A wrench jaw's shank slides through an iron passage and rocks in its throat. This part guides the shank and pushes it away from the upper wall, against a coil spring below.

Datum: the shank's axis at the throat, measured forward. The shank is 32 mm deep over its threaded edges and 19 mm thick. It rocks 2.5° up and 3° down. The upper wall is 17.9 mm above the axis at the throat and rises 2.5° forward. A relief in it, 9 mm wide and 21.7 mm above the axis, runs from 18 to 49 mm and ends in a shoulder. One side wall has a recess from 11.5 to 39.5 mm, 12.2 mm from the mid-plane. The lower wall has one from 24.5 to 44.5 mm, 18 mm wide and 22.2 mm below the axis. The coil spring, 11 mm across, pushes up with 32 N at 32 mm; its top is 17.7 mm below the axis. The housing ends at 65 mm.

The shank is inserted from the front. Dirt and oil are normal. Make 50,000 a year.

Guide, spring and seat for the coil can be one stamping. At this quantity a progressive die pays, in 1.5 mm C45 strip, bent soft with inside radii of 2.25 mm or more and then hardened and tempered.

The guide is 16 mm wide and 62 mm long and lies 0.2 mm above the shank's crests. A tongue 38 mm long is cut from its middle and bent up 8.5°. The floor of the relief holds it down to 6° as fitted, which is how the model shows it, so it presses on that floor. It tapers from 7 to 2.4 mm to even out the bending stress. Its tip sits behind the shoulder, so the shank cannot drag the guide out forward.

A strap passes down through the side recess to a 12 mm pad under the shank, where the coil spring pushes. The strap widens toward the guide, which stiffens it. The pad's front lip turns down 30° and leads the threaded shank in.

The model, in OpenSCAD:

```openscad
// Flat spring, as fitted; when free, its tongue stands at 8.5°. x runs rearward, with the throat at x = 70; y runs up from the shank's axis.

$fn = 96;
eps = 0.01;

THREAD_D = 32;
PIVOT_X = 70;
STRIP_T = 1.5;
BEND_R = 2.25;
STRIP_CORNER = 2;
GUIDE_X = 8;
GUIDE_END = PIVOT_X;
GUIDE_W = 16;
GUIDE_Y = THREAD_D / 2 + 0.2;
GUIDE_TOP = GUIDE_Y + STRIP_T;
TONGUE_X = 60;
TONGUE_L = 38;
TONGUE_W = 7;
TONGUE_TIP_W = 2.4;
TONGUE_R = 8;
TONGUE_GAP = 1.8;
TONGUE_RISE = 6;
TONGUE_TIP = TONGUE_X - TONGUE_L * cos(TONGUE_RISE);
WINDOW_X = TONGUE_X - TONGUE_L - TONGUE_GAP;
WINDOW_END = TONGUE_X + 0.5;
WINDOW_W = TONGUE_W + 2 * TONGUE_GAP;
COIL_X = 38;
COIL_L = 11;
COIL_SEAT = GUIDE_TOP + COIL_L;
PAD_W = 12;
PAD_END = 6;
LIP_L = 3;
LIP_ANGLE = 30;
STRAP_X = COIL_X - PAD_W / 2;
STRAP_END = TONGUE_X - 3;

outer_r = BEND_R + STRIP_T;
pad_end = STRAP_X + PAD_W;
straight = GUIDE_Y - BEND_R;
gap_r = TONGUE_GAP / 2;
bend_l = (TONGUE_R + STRIP_T / 2) * tan(TONGUE_RISE / 2);
bend_x = TONGUE_X + bend_l;
under_r = TONGUE_R + STRIP_T;

function polar(l, a) = [l * cos(a), l * sin(a)];

// points of an arc about c, from angle a to angle b
function arc(c, r, a, b) =
    let (n = ceil(abs(b - a) * $fn / 360))
    [for (i = [0 : n]) c + polar(r, a + (b - a) * i / n)];

// strap round the shank, and the pad for the coil spring; the strap widens toward the tongue's root, and so stiffens the guide
module strap() {
    difference() {
        translate([STRAP_X, 0, 0])
            rotate([90, 0, 90])
                linear_extrude(STRAP_END - STRAP_X)
                    polygon([
                        [GUIDE_Y, 1 - GUIDE_W / 2],
                        each arc([straight, -GUIDE_W / 2], BEND_R, 0, -90),
                        each arc([-straight, -GUIDE_W / 2], BEND_R, -90, -180),
                        [-GUIDE_Y, PAD_END],
                        [-GUIDE_TOP, PAD_END],
                        each arc([-straight, -GUIDE_W / 2], outer_r, 180, 270),
                        each arc([straight, -GUIDE_W / 2], outer_r, 270, 360),
                        [GUIDE_TOP, 1 - GUIDE_W / 2]
                    ]);
        linear_extrude(2 * GUIDE_W, center = true)
            polygon([
                [pad_end, -straight],
                [pad_end, -COIL_SEAT],
                [STRAP_END + eps, -COIL_SEAT],
                [STRAP_END + eps, straight],
                [STRAP_END, straight]
            ]);
    }
}

// lip that leads the shank's thread onto the pad
module lip() {
    bend = [STRAP_X, -GUIDE_TOP - BEND_R];
    run = polar(LIP_L, 180 + LIP_ANGLE);
    linear_extrude(2 * PAD_END, center = true)
        polygon([
            [COIL_X, -GUIDE_Y],
            each arc(bend, outer_r, 90, 90 + LIP_ANGLE),
            bend + polar(outer_r, 90 + LIP_ANGLE) + run,
            bend + polar(BEND_R, 90 + LIP_ANGLE) + run,
            each arc(bend, BEND_R, 90 + LIP_ANGLE, 90),
            [COIL_X, -GUIDE_TOP]
        ]);
}

module window() {
    gap_z = (TONGUE_W + TONGUE_GAP) / 2;
    hull() {
        for (z = [-gap_z, gap_z])
            translate([WINDOW_X + gap_r, z])
                circle(gap_r);
        translate([WINDOW_END - 1, -WINDOW_W / 2])
            square([1, WINDOW_W]);
    }
    for (z = [-gap_z, gap_z])
        translate([WINDOW_END, z])
            circle(gap_r);
}

module guide() {
    length = GUIDE_END - GUIDE_X;
    translate([0, GUIDE_TOP, 0])
        rotate([90, 0, 0])
            linear_extrude(STRIP_T)
                difference() {
                    translate([(GUIDE_X + GUIDE_END) / 2, 0])
                        hull() {
                            square([length - 2 * STRIP_CORNER, GUIDE_W], center = true);
                            square([length, GUIDE_W - 2 * STRIP_CORNER], center = true);
                        }
                    window();
                }
}

// tongue, tapered for even stress, which leans on the floor of its relief
module tongue() {
    bend = [bend_x, GUIDE_TOP + TONGUE_R];
    run = polar(TONGUE_L - bend_l, 180 - TONGUE_RISE);
    root = WINDOW_END + eps; // runs into the guide
    intersection() {
        linear_extrude(2 * TONGUE_W, center = true)
            polygon([
                [root, GUIDE_Y],
                each arc(bend, under_r, 270, 270 - TONGUE_RISE),
                bend + polar(under_r, 270 - TONGUE_RISE) + run,
                bend + polar(TONGUE_R, 270 - TONGUE_RISE) + run,
                each arc(bend, TONGUE_R, 270 - TONGUE_RISE, 270),
                [root, GUIDE_TOP]
            ]);
        translate([0, COIL_SEAT, 0])
            rotate([90, 0, 0])
                linear_extrude(COIL_SEAT)
                    polygon([
                        [TONGUE_TIP - 1, -TONGUE_TIP_W / 2],
                        [WINDOW_END, -TONGUE_W / 2],
                        [root, -TONGUE_W / 2],
                        [root, TONGUE_W / 2],
                        [WINDOW_END, TONGUE_W / 2],
                        [TONGUE_TIP - 1, TONGUE_TIP_W / 2]
                    ]);
    }
}

union() {
    strap();
    lip();
    guide();
    tongue();
}
```
